Cover of the gearbox in one cheek of a robot's wrist. Datum: the tilt axis, on the joint face; forward is plus.

- The cheek's edge wraps circles of 123 radius at +5 and at -55 (25 above and 25 below the middle), and of 88 radius at -332.
- Two gear shafts end in the cover. At -118: roller bearing 52 x 15, about 15 kN at peak. At -230: 47 x 14, about 5 kN. Their outer rings begin 17.4 above the joint.
- Gears rise up to 15 above the joint.
- Draw a line 13 inside the edge and divide it into 26 even steps from the nose, upward first. M8 threads stand midway between steps; 8 mm dowels stand at steps 5 and 18 of a like line 12 inside.
- Filled with oil, sealed with paste, opened for repairs.
- It rides at the end of a long arm, so every kilogram counts.
- 1,200 a year.

This is half a gearbox, not just a lid: it holds one end of two shafts. Aluminium A356 weighs under 0.4 of iron, and the bearing load is mild for it: 15,000 / (52 x 15) = 19 MPa. Sand casting gives the crowned shape with bosses inside.

A 22 mm rim takes screws, dowels and sealing paste. The ceiling lies 20.4 mm above the joint, 5 mm over the gears, and the crown is 37 mm high. The bearing seats are bored up into that thickness. Over the larger one 3.6 mm of metal is left. Left 16.6 mm solid away from seats and plugs, the ceiling would be too heavy for the end of an arm. So it is pocketed from below to 8 mm there, with ribs left from the seats to the rim: some 60,000 mm2 x 8.6 mm x 2.7 g/cm3 = 1.4 kg less metal, for at most 0.5 kg more oil.

The dowels fix the shaft centres. One sits in a round hole, the other in a slot that takes up the error of their distance.

The 26 screws are sunk in counterbores. Three threaded holes in the rim are to jack the cover off its paste, and two M20 plugs in the crown serve for oil. The three holes stand at steps 3, 13 and 23, so that both shafts lie between them. With none above the middle, the upper edge would stay stuck, and the cover would tip and bind on its dowels.

The model, in build123d:

```python
"""Wrist cover."""

import functools
import math
from typing import NamedTuple
from build123d import *

STOCK = 3  # on cast faces that are machined
PRESS = 0.03
SLIP = 0.05
LEAD_IN = 0.8
SPOT_FACE = 1.5
DRILL_POINT = 140
BACKLASH = 0.05  # in modules: room for hardening and for the error of the centres
END_FLOAT = 0.4  # of a shaft between two roller bearings with ribs
SLOT_ROOM = 1  # each way, for a dowel along its slot
PITCH = {3: 0.5, 4: 0.7, 5: 0.8, 6: 1, 8: 1.25, 10: 1.5, 12: 1.75, 14: 1.5, 16: 2, 20: 1.5, 24: 3}  # M14 and M20 are the fine threads of the screw plugs
TAP_DRILL = {3: 2.5, 4: 3.3, 5: 4.2, 6: 5, 8: 6.8, 10: 8.5, 12: 10.2, 14: 12.5, 16: 14, 20: 18.5, 24: 21}
REAM_DRILL = {6: 5.9, 8: 7.8, 12: 11.8, 20: 19.5}
CLEARANCE = {3: 3.4, 4: 4.5, 5: 5.5, 6: 6.6, 8: 9, 10: 11, 12: 13.5, 16: 17.5}
HEAD = {3: 5.5, 4: 7, 5: 8.5, 6: 10, 8: 13, 10: 16, 12: 18, 16: 24}  # ISO 4762
CENTRE = [(0, 0)]


def up(z, x=0, y=0): return Plane((x, y, z), (1, 0, 0), (0, 0, 1))


def down(z, x=0, y=0): return Plane((x, y, z), (1, 0, 0), (0, 0, -1))


def polar(r, angle, about=(0, 0)):
    return about[0] + r * math.cos(math.radians(angle)), about[1] + r * math.sin(math.radians(angle))


def heading(a, b):
    return math.degrees(math.atan2(b[1] - a[1], b[0] - a[0]))


def flipped(spots):
    """The same spots or circles, seen from the other side."""
    return [(u, -v, *rest) for u, v, *rest in reversed(spots)]


def grown(circles, by):
    return [(u, v, r + by) for u, v, r in circles]


def outline(circles):
    """The sketch inside a belt that is laid anticlockwise round circles of (u, v, radius)."""
    if len(circles) == 1:
        return Face(Wire.make_circle(circles[0][2], up(0, *circles[0][:2])))
    pairs = list(zip(circles, circles[1:] + circles[:1]))
    normals = [heading(a, b) - math.degrees(math.acos((a[2] - b[2]) / math.dist(a[:2], b[:2]))) for a, b in pairs]
    edges = []
    for (a, b), before, after in zip(pairs, normals[-1:] + normals, normals):
        sweep = (after - before) % 360 if a[2] > 0 else -((before - after) % 360)
        edges.append(Edge.make_three_point_arc(*(polar(a[2], before + sweep * f, a) for f in (0, 0.5, 1))))
        edges.append(Edge.make_line(polar(a[2], after, a), polar(b[2], after, b)))
    return Face(Wire(edges))


def along(circles, inset, count, first=0.0):
    """Spots at even steps round an outline, counted from the middle of its first arc."""
    rim = outline(grown(circles, -inset)).outer_wire()
    start = rim.edges()[0].length / 2 / rim.length
    return [(round(p.X, 1), round(p.Y, 1)) for p in (rim.position_at((start + (k + first) / count) % 1) for k in range(count))]


def moved(plane, place):
    return Plane(place.location * plane.location)


class Seat(NamedTuple):
    """A round face or bore: its floor, diameter and height, and the opening that is there before it is cut. A fit has a lead-in."""
    plane: Plane
    d: float
    high: float
    core: float = 0
    fit: bool = False
    lead: float = LEAD_IN

    def tools(self):
        r, lead = self.d / 2, self.lead * self.fit
        steps = dict.fromkeys([(0, 0), (r, 0), (r, self.high - lead), (r + lead, self.high), (0, self.high)])
        return [self.plane.location * Solid.revolve(Face(Wire.make_polygon([(r, 0, z) for r, z in steps])), 360, Axis.Z)]


class Flat(NamedTuple):
    """A face that is milled inside an outline; wide notes how broad a strip is milled along a rim, and doesn't change the solid."""
    plane: Plane
    circles: list
    high: float = STOCK + 1
    wide: float = 0

    def tools(self):
        return [Solid.extrude(self.plane * outline(self.circles), self.plane.z_dir * self.high)]


class Holes(NamedTuple):
    """Holes from a plane down: drilled, tapped, reamed or flat-bottomed; mouth is the diameter of a countersink."""
    plane: Plane
    spots: list
    d: float
    depth: float
    kind: str = "drill"
    mouth: float = 0

    @property
    def drill(self):
        """Diameter and full depth of the drilled hole."""
        if self.kind == "tap":
            return TAP_DRILL[self.d], self.depth + 3.5 * PITCH[self.d]
        return (REAM_DRILL[self.d], self.depth + 2) if self.kind == "ream" else (self.d, self.depth)

    def on(self, place):
        return self._replace(plane=moved(self.plane, place))

    def tools(self):
        d, depth = self.drill
        point = 0 if self.kind == "flat" else d / 2 / math.tan(math.radians(DRILL_POINT / 2))
        sink = max(self.mouth - self.d, 0) / 2
        steps = dict.fromkeys([(0, 0), (self.d / 2 + sink, 0), (self.d / 2, sink), (self.d / 2, self.depth), (d / 2, self.depth), (d / 2, depth), (0, depth + point)])
        hole = Solid.revolve(Face(Wire.make_polygon([(r, 0, -z) for r, z in steps])), 360, Axis.Z)
        return [self.plane.location * Pos(*spot) * hole for spot in self.spots]


class Bolts(NamedTuple):
    """A set of cap screws. The plane is the joint face and looks toward the heads; sink is the counterbore's depth."""
    plane: Plane
    spots: list
    d: int
    length: int
    grip: float
    sink: float = 0

    def on(self, place):
        return self._replace(plane=moved(self.plane, place))

    @property
    def tapped(self):
        return Holes(self.plane, self.spots, self.d, math.ceil(self.length - self.grip + 1.5 * PITCH[self.d]), "tap")

    @property
    def clear(self):
        through = Holes(self.plane.offset(self.grip), self.spots, CLEARANCE[self.d], self.grip + 0.5)
        return [Holes(self.plane.offset(self.grip + self.sink), self.spots, HEAD[self.d] + 2, self.sink, "flat"), through] if self.sink else [through]

    @property
    def from_joint(self):
        """The clearance holes, drilled from the joint face."""
        return Holes(Plane(self.plane.origin, self.plane.x_dir, -self.plane.z_dir), flipped(self.spots), CLEARANCE[self.d], self.grip + 0.5)

    @property
    def places(self):
        return [self.plane.location * Pos(*spot, self.grip) for spot in self.spots]


class Gear(NamedTuple):
    """A spur gear."""
    module: float
    teeth: int
    shift: float
    wide: float

    @property
    def thin(self):
        """What comes off each tooth: half the play of its mesh."""
        return BACKLASH * self.module / 2

    @property
    def tip(self):
        return self.module * (self.teeth + 2 + 2 * self.shift)

    @property
    def root(self):
        return self.tip - 4.5 * self.module

    def apart(self, other):
        return self.module * (self.teeth + other.teeth) / 2


class Ring(NamedTuple):
    """A bearing, bush or seal."""
    bore: float
    d: float
    wide: float


class Plug(NamedTuple):
    """A screw plug to DIN 908; its origin lies on the face that it seals."""
    d: int
    long: float
    head: float
    high: float
    key: float

    def hole(self, plane, depth, spots=CENTRE):
        """The spot face that its ring seals on (DIN 3852), and the thread."""
        return [Holes(plane.offset(SPOT_FACE), spots, self.head + 3, SPOT_FACE, "flat"), Holes(plane, spots, self.d, depth, "tap")]


def dowel_seats(hole, slot, d, long):
    """In an underside, for two dowels: a reamed hole, and a slot that points at it and takes up the error of their distance"""
    deep = long / 2 + 1
    return [Holes(down(0), flipped([hole]), d, deep, "ream"), Flat(down(deep, *slot), flipped([(*polar(end, heading(hole, slot)), (d + SLIP) / 2) for end in (-SLOT_ROOM, SLOT_ROOM)]), deep)]


PLUG = Plug(20, 14, 25, 4, 10)
DOWEL = (8, 20)
SHAFT_BEARING = Ring(20, 47, 14)
RELIEF = 9
CHEEK_FLOOR = 113
GEAR_RIM = 151
CHEEK_WALL = 22
WRIST_CROWN = 37
IDLER_5A, WHEEL_5B = Gear(2, 16, 0.3, 29), Gear(2, 96, -0.3, 16)
IDLER_5B, TILT_GEAR = Gear(4, 12, 0.3, 33), Gear(4, 47, -0.3, 30)
SHAFT_5B_X = -IDLER_5B.apart(TILT_GEAR)
SHAFT_5A_X = SHAFT_5B_X - IDLER_5A.apart(WHEEL_5B)
PINION_BEARING, SHAFT_SPAN = Ring(25, 52, 15), 55
WRIST_SHAFTS = [(SHAFT_5A_X, SHAFT_BEARING), (SHAFT_5B_X, PINION_BEARING)]
GEAR_CHEEK = [(5, 0, 123), (-55, 25, 123), (-332, 0, 88), (-55, -25, 123)]
WRIST_COVER_BOLTS = Bolts(up(0), along(GEAR_CHEEK, 13, 26, 0.5), 8, 25, 10, 24)
WRIST_COVER_DOWELS = along(GEAR_CHEEK, 12, 26)[5::13]
WRIST_PLUGS = [(-172, 36), (-52, -98)]
WRIST_BOSS_Z = CHEEK_FLOOR + SHAFT_SPAN + END_FLOAT - GEAR_RIM
WRIST_CEILING = 8  # what the pockets leave under the crown
# Between the pockets the ceiling stays thick: round the bearing seats and the oil plugs, and in ribs that run through the seats to the rim
WRIST_RIBS = [*[[(x, 0, size.d / 2 + 10)] for x, size in WRIST_SHAFTS], [(*WRIST_PLUGS[0], 18)], [(*WRIST_PLUGS[1], 18), (WRIST_PLUGS[1][0], -150, 18)],
              [(-430, 0, 4), (140, 0, 4)], *[[(x, -150, 4), (x, 150, 4)] for x, _ in WRIST_SHAFTS]]
JACKING_SPOTS = flipped([along(GEAR_CHEEK, 13, 26)[k] for k in (3, 13, 23)])  # threads on all sides of the shafts, that lift the cover level off its sealant
WRIST_COVER_CUTS = {
    "joint face": Flat(down(0), grown(GEAR_CHEEK, 12), wide=50),
    "shaft bearing seats": [Seat(down(WRIST_BOSS_Z + size.wide, x), size.d - PRESS, size.wide, 0, True) for x, size in WRIST_SHAFTS],
    "shaft reliefs": [Holes(down(WRIST_BOSS_Z + size.wide, x), CENTRE, size.d - RELIEF, 1, "flat") for x, size in WRIST_SHAFTS],
    "dowels": dowel_seats(*WRIST_COVER_DOWELS[::-1], *DOWEL),
    "jacking threads": Holes(down(0), JACKING_SPOTS, 8, 30, "tap"),
    "screws": WRIST_COVER_BOLTS.clear,
    "oil plugs": PLUG.hole(up(WRIST_CROWN - SPOT_FACE), 16, WRIST_PLUGS),
}


def layers(plane, *levels, ruled=True, mode=Mode.ADD):
    """Lofts through (height, outline) levels."""
    loft([plane.offset(height) * outline(circles) for height, circles in levels], ruled=ruled, mode=mode)


def turned(plane, section, mode=Mode.ADD):
    """Revolves a half section of (r, z) or (r, z, corner radius) about the plane's axis."""
    with BuildSketch() as half:
        with BuildLine():
            Polyline([p[:2] for p in section], close=True)
        make_face()
        for r, z, *radius in section:
            if radius:
                fillet(half.vertices().sort_by_distance((r, z, 0))[0], radius[0])
    revolve(moved(Plane.XZ, plane) * half.face(), Axis(plane.origin, plane.z_dir), mode=mode)


def boss(plane, d, high, edge=2, draft=8):
    """A round cast boss whose top is the plane."""
    turned(plane, [(0, -high), (d / 2 + high * math.tan(math.radians(draft)), -high), (d / 2, 0, edge), (0, 0)])


def each(features):
    """Seats, flats and holes one by one, whether they are given singly, in lists or by name."""
    if isinstance(features, (dict, list)):
        return [one for some in (features.values() if isinstance(features, dict) else features) for one in each(some)]
    return [features]


def machine(*features):
    add([tool for feature in each(list(features)) for tool in feature.tools()], mode=Mode.SUBTRACT)


def wrist_cover_pockets():
    """The pockets that lighten the ceiling, between its ribs."""
    low, high = WRIST_BOSS_Z, WRIST_CROWN - WRIST_CEILING
    with BuildPart() as part:
        layers(up(0), (low, grown(GEAR_CHEEK, -34)), (high, grown(GEAR_CHEEK, -36)))
        for rib in WRIST_RIBS:
            layers(up(0), (low - 1, rib), (high + 1, grown(rib, 1)), mode=Mode.SUBTRACT)
    return part.solids()


@functools.cache
def wrist_cover_casting():
    with BuildPart() as part:
        layers(up(0), (-STOCK, GEAR_CHEEK), (24, grown(GEAR_CHEEK, -2)), (WRIST_CROWN, grown(GEAR_CHEEK, -32)))
        fillet([e for e in part.edges() if e.bounding_box().min.Z > 23 and e.bounding_box().size.Z < 0.1], 10)
        boss(up(WRIST_CROWN + 2), 108, 4, 1, 30)
        layers(up(0), (-STOCK, grown(GEAR_CHEEK, -CHEEK_WALL)), (WRIST_BOSS_Z + 3, grown(GEAR_CHEEK, -CHEEK_WALL - 3)), mode=Mode.SUBTRACT)
        add(wrist_cover_pockets(), mode=Mode.SUBTRACT)
        for x, size in WRIST_SHAFTS:
            boss(down(WRIST_BOSS_Z, x), size.d + 16, 5, 1)
    return part.part


casting = wrist_cover_casting()
cuts = WRIST_COVER_CUTS

with BuildPart() as part:
    add(casting)
    machine(cuts)

result = part.part
```
